The cutting deck of a robotic mower is raised by an upright M8 × 1.25 screw. Design the nut. It carries a cross pin that lifts the deck's link; when the deck hits a bump, the pin must be free to rise off the nut.

Datum: the screw's axis and the pin's underside. The pin is 14.29 mm thick and 60 mm long, lies across the mower, and has a 9 mm hole that the screw passes. It cannot turn about the screw. It may rise 32 mm from the nut. By the first 15 mm of this a second link has swung up round the nut's foot, where it stays, and its two sides, square to the pin, leave 42 mm free between them.

The nut travels 32 mm at 2 mm/s, a few times a day, under about 100 N; a stalled motor can push 300 N. No one will grease it, and grass dust gets in. It must never spin with the screw. One per mower, 60,000 a year.

It has to slide dry on a steel thread, so I choose acetal. It is moulded, then drilled and tapped M8, which saves an unscrewing core.

The thread is 14 mm long, in a 13 mm boss. Its flanks offer about 170 mm², so 100 N gives 0.6 MPa and a stall 1.8 MPa.

The pin rests on a flat top between two fork walls, 22 mm high and 3 mm thick. The gap is 0.2 mm on each side, so the fixed pin keeps the nut from turning but can lift straight out. The walls taper toward their tips, so that the pin finds its way back.

Once the pin has risen 15 mm (22 − 7.1), its widest part leaves the fork, and something else must hold the nut: the second link, which is round its foot by then. Its body is 40 mm wide, with a skirt 14 mm deep at each end. These stand 1 mm inside the link's sides. The body's corners lie 22.5 mm from the axis, more than the 21 mm available, so it cannot spin.

The part in build123d (millimetres):

```python
"""Lift nut."""

import math
from build123d import *

DRAFT = 1
SIDES = (-1, 1)  # left, right
NUT_H = 14
NUT_W = 40
NUT_FORK = 22
TRUNNION_D = 14.287


def lean(height, angle=DRAFT):
    return abs(height) * math.tan(math.radians(angle))


def grown(points, reach):
    """An anticlockwise polygon, moved outward."""
    out = []
    for a, p, b in zip([points[-1], *points], points, [*points[1:], points[0]]):
        n, m = ((Vector(v) - Vector(u)).normalized().cross(Vector(0, 0, 1)) for u, v in ((a, p), (p, b)))
        q = Vector(p) + (n + m) * (reach / (1 + n.dot(m)))
        out.append((q.X, q.Y))
    return out


def frame(points, z, radius=0, reach=0):
    """A polygon at the level z with rounded corners, grown by reach."""
    if sum(a[0] * b[1] - a[1] * b[0] for a, b in zip(points, [*points[1:], points[0]])) < 0:
        points = points[::-1]
    corners = [Vector(*p, z) for p in grown(points, reach)]
    if not radius:
        return Wire.make_polygon(corners)
    arcs = []
    for a, p, b in zip([corners[-1], *corners], corners, [*corners[1:], corners[0]]):
        u, v = (a - p).normalized(), (b - p).normalized()
        r, half = max(radius + (reach if u.cross(v).Z < 0 else -reach), 0.3), math.radians(u.get_angle(v)) / 2
        arcs.append((p + u * (r / math.tan(half)), p + (u + v).normalized() * (r / math.sin(half) - r), p + v * (r / math.tan(half))))
    return Wire([e for arc, after in zip(arcs, [*arcs[1:], arcs[0]]) for e in (Edge.make_three_point_arc(*arc), Edge.make_line(arc[2], after[0]))])


def stack(points, levels, radius=0, at=Plane.XY):
    """A solid through one outline at several (level, growth)."""
    return Solid.make_loft([at * frame(points, z, radius, reach) for z, reach in levels], ruled=True)


def block(points, root, tip, radius=0, draft=DRAFT, reach=0, at=Plane.XY):
    """An outline at the level root that narrows with its draft toward the level tip."""
    if not draft:
        return Solid.extrude(at * Face(frame(points, root, radius, reach)), at.z_dir * (tip - root))
    return stack(points, [(root, reach), (tip, reach - lean(tip - root, draft))], radius, at)


def oblong(x0, x1, y0, y1):
    return [(x0, y0), (x1, y0), (x1, y1), (x0, y1)]


def peg(x, y, root, tip, d, draft=DRAFT, at=Plane.XY):
    """A round boss or core pin, d across at its tip."""
    base = at * Plane((x, y, root), x_dir=(1, 0, 0), z_dir=(0, 0, tip - root)).location
    r, h = d / 2, abs(tip - root)
    return Solid.make_cone(r + lean(h, draft), r, h, Plane(base)) if draft else Solid.make_cylinder(r, h, Plane(base))


def hole(x, y, z0, z1, d, at=Plane.XY):
    return peg(x, y, z0, z1, d, 0, at)


def cut(*shapes):
    add(list(shapes), mode=Mode.SUBTRACT)


def nut_moulding():
    """The cross pin (trunnion) lies in its fork and keeps it from turning. Before a bump lifts the pin out, the second link's sides have come round the nut's skirts."""
    inner, outer = TRUNNION_D / 2 + 0.2, TRUNNION_D / 2 + 3.2
    with BuildPart() as nut:
        add(block(oblong(-outer, outer, -NUT_W / 2, NUT_W / 2), 0, -NUT_H))
        cut(block(oblong(-outer - 1, outer + 1, 3 - NUT_W / 2, NUT_W / 2 - 3), -NUT_H - 1, -3.5))
        add(peg(0, 0, -1, -NUT_H, 13))
        add([stack(oblong(way * inner, way * outer, -10, 10), [(0, 0), (NUT_FORK - 2, -lean(NUT_FORK - 2, 0.6)), (NUT_FORK, -1)]) for way in SIDES])
        cut(peg(0, 0, -NUT_H - 1, 1, 6.2))
    return nut.part


with BuildPart() as nut:
    add(nut_moulding())
    cut(hole(0, 0, -NUT_H - 1, 1, 8))

result = nut.part
```
